This is the wall between two air streams in a cabinet cooler: clean cabinet air at 155 m³/h one way, dusty room air at 125 m³/h the other way. They must not mix. The wall, with finned inserts that will be bonded into its passages, has to pass at least 16 W/K.

The case leaves a space 236 mm wide at its narrowest and 88.5 mm deep. At least 6 mm is needed in front and behind for foam seals, and 4 mm at each side for a protecting plate. Fan impellers turn 347 mm apart, and the end pieces need 15 mm at each end.

Room air leaves through the front near one end, and cabinet air through the back near the other. Separate end pieces will plug whatever must be shut there. The core is taken out and washed. We build 2,000 a year.

Every joint along the length is a possible leak, so I use one unbroken foil, folded to and fro. Its channels open to the front and back in turn, which lets each stream leave through its own face. Only the ends need plugging.

The foil is 0.2 mm 3003-H14, soft enough to fold and with negligible resistance to heat. It comes off a fin folding machine with flat crests and one pitch.

There are 25 walls at 9.4 mm pitch, which makes 24 channels, 12 for each stream, each 9.2 mm clear for its insert. The block is 225.8 mm wide, 75 mm deep and 310 mm long. That leaves 6.75 mm for foam in front and behind, 5.1 mm at each side and 18.5 mm at each end.

The 23 walls between the streams come to only 23 x 75 x 310 mm = 0.53 m². The bonded inserts must supply the rest of the surface.

The model, in build123d:

```python
"""Core. One foil parts the two streams: its channels open to the front and to the back in turn."""

from build123d import *

FOLD, CORE_WALLS = 9.4, 25
CORE_L, CORE_H, FOIL = 310, 75, 0.2
walls = CORE_WALLS
pitch = FOLD
strip = FOIL
length = CORE_L
high = CORE_H

with BuildPart(mode=Mode.PRIVATE) as wave:
    with BuildSketch(Plane.YZ):
        Rectangle((walls - 1) * pitch + strip, high)
        with Locations([((n + 1 - walls / 2) * pitch, strip * (-1) ** n) for n in range(walls - 1)]):
            Rectangle(pitch - strip, high, mode=Mode.SUBTRACT)
    extrude(amount=length / 2, both=True)

result = wave.part
```
